A door intercom of 1.2 kg needs something on the wall to hang from, hidden behind its 178 x 212 mm back and reached by a fitter with a screwdriver. Measured from the middle of that back (x right, y up, z out, mm), the wall is at z -5 and the flush box is centred on -24, -8 with M4 screws 60 or 83.5 apart and wires coming out of its middle; the case offers 2.4 wide slots in a 3 thick floor at x ±79.5, each running 13 down from y -46 and y 40, and a hole for an upward 2.9 mm locking screw at x -35, z 5 in a face at y -102.5, the upper end of a niche 64 wide and 10.5 deep that is open below. People lean on the case's top edge with 150 N and pull outward just below it, at y 101, with 100 N; 50,000 are needed a year.

The pull decides this part. 100 N at y 101 tips the case about the bracket's foot at y -66, so the two upper hooks share 100 x 167 / 106 = 158 N. Plastic hooks that fit 2.4 mm slots would be weak, so I use 1 mm galvanised steel, which a progressive die turns out at this volume.

It is a shallow channel, 160 x 116 mm, and the hooks are cut in its flanges so that they are loaded edge-on. A 6 mm wide stem then sees about 79 + 13 = 92 MPa. The fingers' last 3 mm slope away to lead in over the case's floor.

The box screws alone would carry all this near the middle, so there are four more holes for wall plugs, each 7.5 mm inboard of a hook. Radial slots take both box spacings round a 44 mm cable hole. A folded tongue below takes the locking screw.

The model, in CadQuery:

```python
"""Wall bracket."""

import cadquery as cq

PLAY = 0.2
PLATE_R = 2
PORT_X = -24
PORT_Y = -8
SHEET_T, BEND_R, STANDOFF = 1, 1, 5
BRACKET_W, BRACKET_H, BRACKET_Y, CABLE_HOLE = 160, 116, PORT_Y, 44
BOX_SPANS, BOX_SLOT = (60, 83.5), 4.5  # M4 screws of 60 and 83.5 mm flush wall boxes
HOOK_YS, HOOK_L, HOOK_H, PAD_T = (-46, 40), 6, 7.5, 3
PLUG_SCREWS = [(side * (BRACKET_W / 2 - 8), y) for side in (-1, 1) for y in HOOK_YS]  # in wall plugs, one beside each hook
TONGUE_W, TONGUE_H, TONGUE_X, TONGUE_Y, RETAINER_Z, RETAINER_HOLE = 60, 9.5, -35, -102.5, 5, 3.8  # for the retaining screw
HOOK_GAP = PAD_T + 2 * PLAY


def hook_outline(y):
    """A bracket hook as (y, z, corner radius): its finger leads in over the rear shell's floor."""
    return [(y - HOOK_L, 0, 0.5), (y - HOOK_L, HOOK_H, 1.5), (y + HOOK_L, HOOK_H, 1),
            (y + HOOK_L, HOOK_GAP + 1, 0.5), (y + HOOK_L / 2, HOOK_GAP, 1), (y, HOOK_GAP, 0), (y, 0, 0)]


foot, web = BRACKET_Y - BRACKET_H / 2, SHEET_T - STANDOFF

# Channel
inside = (
    cq.Workplane("XY", origin=(0, BRACKET_Y, web))
    .box(BRACKET_W - 2 * SHEET_T, BRACKET_H, STANDOFF - SHEET_T, centered=(True, True, False))
    .edges("|Y and <Z").fillet(BEND_R)
)
bracket = (
    cq.Workplane("XY", origin=(0, BRACKET_Y, -STANDOFF))
    .box(BRACKET_W, BRACKET_H, STANDOFF, centered=(True, True, False))
    .edges("|Y and <Z").fillet(BEND_R + SHEET_T)
    .cut(inside)
)

# Hooks on both flanges
for y in HOOK_YS:
    outline = hook_outline(y)
    hook = (
        cq.Workplane("YZ", origin=(-BRACKET_W / 2, 0, 0))
        .polyline([(y, -1), *[c[:2] for c in outline[::-1]], (y - HOOK_L - 2, 0)])
        .close()
        .extrude(SHEET_T)
    )
    for u, v, r in outline[:-2]:
        corner = cq.selectors.NearestToPointSelector(((SHEET_T - BRACKET_W) / 2, u, v))
        hook = hook.edges("|X").edges(corner).fillet(r)
    bracket = bracket.union(hook).union(hook.translate((BRACKET_W - SHEET_T, 0, 0)))

# Tongue for the retaining screw
tongue = (
    cq.Workplane("YZ", origin=(TONGUE_X, 0, 0))
    .polyline([(foot, -STANDOFF), (foot, web), (TONGUE_Y, web), (TONGUE_Y, TONGUE_H),
               (TONGUE_Y - SHEET_T, TONGUE_H), (TONGUE_Y - SHEET_T, -STANDOFF)])
    .close()
    .extrude(TONGUE_W / 2, both=True)
    .edges("|X")
    .edges(cq.selectors.NearestToPointSelector((TONGUE_X, TONGUE_Y - SHEET_T, -STANDOFF)))
    .fillet(BEND_R + SHEET_T)
    .edges("|X")
    .edges(cq.selectors.NearestToPointSelector((TONGUE_X, TONGUE_Y, web)))
    .fillet(BEND_R)
)
tongue_root = cq.selectors.BoxSelector(
    (TONGUE_X - TONGUE_W / 2 - 1, foot - 1, -STANDOFF - 1),
    (TONGUE_X + TONGUE_W / 2 + 1, foot + 1, web + 1),
)
bracket = (
    bracket.union(tongue)
    .edges("|Y").edges(">Z").fillet(PLATE_R)
    .edges("|Z").edges(tongue_root).fillet(PLATE_R)
)
retainer_hole = (
    cq.Workplane("XZ", origin=(TONGUE_X, TONGUE_Y, RETAINER_Z))
    .circle(RETAINER_HOLE / 2)
    .extrude(SHEET_T)
)
bracket = bracket.cut(retainer_hole)

# Cable hole, wall box slots and holes for the plug screws
port = (
    cq.Workplane("XY", origin=(PORT_X, PORT_Y, -STANDOFF))
    .circle(CABLE_HOLE / 2)
    .polarArray(sum(BOX_SPANS) / 4, 0, 360, 4)
    .slot2D((BOX_SPANS[1] - BOX_SPANS[0]) / 2 + BOX_SLOT, BOX_SLOT)
    .extrude(SHEET_T)
)
plug_holes = (
    cq.Workplane("XY", origin=(0, 0, -STANDOFF))
    .pushPoints(PLUG_SCREWS)
    .circle(BOX_SLOT / 2)
    .extrude(SHEET_T)
)

result = bracket.cut(port).cut(plug_holes)
```
